- This cross member ties the two side plates of a tracked robot's hull. Two are used in each robot, 40 a year, at a front and a rear place.
- Datum: middle of the hull floor; x across, h up.
- Side plates: inner faces at x ±112; M5 screws at h 26 and 60. At the rear place a 4 mm dowel at h 43 sets each plate's angle.
- Floor at h 0 and electronics tray at h 72: M4 screws at x ±60.
- Rear place: two 8 mm drive walls butt against one face at x ±83, with M5 screws at h 14 and 58.
- Both places: a battery stop bar butts at x 64.5, with M4 screws at h 42 and 52.
- Load: the drive walls push up or down with 900 N in all when the flipper clutch slips.
- Dry, inside the hull.

Two places with nearly the same fixings call for one drawing: the front copy simply leaves the wall and dowel holes empty.

It is 6061 plate, 224 × 72 × 8 mm, laser-cut, then drilled, tapped and reamed in a jig. The edge threads settle the thickness: an M5 thread in an 8 mm edge leaves 1.5 mm of metal each side. Strength does not. With 450 N at each wall, 29 mm from its side plate, the moment is 13 N m, or about 2.4 MPa even where windows cut the section.

That leaves room for three windows of 38 × 42 mm, with 8 mm corners, to save weight. They are shifted 10 mm to the left, so the battery bar's screws at x 64.5 land in solid plate. They stop 15 mm from the top and bottom edges, which keeps the M4 holes closed. The drive walls' screws are countersunk and end flush.

The part in OpenSCAD (millimetres):

```openscad
// Bulkhead.

$fn = 96;
eps = 0.01;

SIDES = [1, -1];  // right, left
PITCHES = [[3, 0.5], [4, 0.7], [5, 0.8], [6, 1], [8, 1.25]];
CLEAR = [[3, 3.4], [4, 4.5], [5, 5.5], [6, 6.6], [8, 9]];

HULL_OUT = 124;
SIDE_T = 12;
HULL_IN = HULL_OUT - SIDE_T;
PLATE_T = 8;
BULKHEAD_H = 72;
BULKHEAD_ENDS = [26, 60];
BULKHEAD_EDGE_X = 60;
BULKHEAD_WINDOWS = [[-54, -10, 34], 38, 42];  // places, width, height
FRAME_PIN = [4, 16];  // the flipper shaft centres each side plate by its sleeve, and a dowel in the rear bulkhead clocks it
BULKHEAD_PIN_H = 43;
PACK_BAR_X = 64.5;
PACK_BAR_MID = 47;
PACK_BAR_ENDS = 5;
WALL_IN = 79;
WALL_MID = WALL_IN + PLATE_T / 2;
WALL_FRONT_ZS = [14, 58];


// Each hole goes down from its mouth at the origin.
module plain(screw, depth) {
    translate([0, 0, -depth - eps])
        cylinder(d = lookup(screw, CLEAR), h = depth + 2 * eps);
}

// A blind thread has its tap drill and the drill's point below it.
module tapped(screw, depth) {
    pitch = lookup(screw, PITCHES);
    r = screw / 2;
    core = (screw - pitch) / 2;
    deep = depth + 3 * pitch;
    rotate_extrude()
        polygon([[0, eps], [r, eps], [r, -depth], [core, -depth],
                 [core, -deep], [0, -deep - 0.6 * core]]);
}

module sunk(screw, depth) {
    r = lookup(screw, CLEAR) / 2;
    sink = 2.24 * screw;
    rotate_extrude()
        polygon([[0, eps], [sink / 2, eps], [sink / 2, 0], [r, r - sink / 2],
                 [r, -depth - eps], [0, -depth - eps]]);
}

// A blind hole for a dowel, 1 mm deeper than it reaches.
module reamed(pin, depth) {
    r = pin / 2;
    deep = depth + 1;
    rotate_extrude()
        polygon([[0, eps], [r, eps], [r, -deep], [0, -deep - 0.6 * r]]);
}

module bulkhead_pins() {
    for (s = SIDES)
        translate([s * HULL_IN, BULKHEAD_PIN_H, 0])
            rotate([0, s * 90, 0])
                reamed(FRAME_PIN[0], FRAME_PIN[1] / 2);
}

module bulkhead_holes() {
    for (s = SIDES) {
        for (h = BULKHEAD_ENDS)
            translate([s * HULL_IN, h, 0])
                rotate([0, s * 90, 0])
                    tapped(5, 11);
        for (edge = [[0, 1], [BULKHEAD_H, -1]])
            translate([s * BULKHEAD_EDGE_X, edge[0], 0])
                rotate([edge[1] * 90, 0, 0])
                    tapped(4, 9);
        for (h = WALL_FRONT_ZS)
            translate([s * WALL_MID, h, PLATE_T / 2])
                sunk(5, PLATE_T);
    }
    for (j = SIDES)
        translate([PACK_BAR_X, PACK_BAR_MID + j * PACK_BAR_ENDS, PLATE_T / 2])
            plain(4, PLATE_T);
}

module rounded_rectangle(width, height, r) {
    offset(r = r)
        square([width - 2 * r, height - 2 * r], center = true);
}

module bulkhead() {
    difference() {
        linear_extrude(height = PLATE_T, center = true)
            difference() {
                translate([-HULL_IN, 0])
                    square([2 * HULL_IN, BULKHEAD_H]);
                for (x = BULKHEAD_WINDOWS[0])
                    translate([x, BULKHEAD_H / 2])
                        rounded_rectangle(BULKHEAD_WINDOWS[1], BULKHEAD_WINDOWS[2], 8);
            }
        bulkhead_holes();
        bulkhead_pins();
    }
}

bulkhead();
```
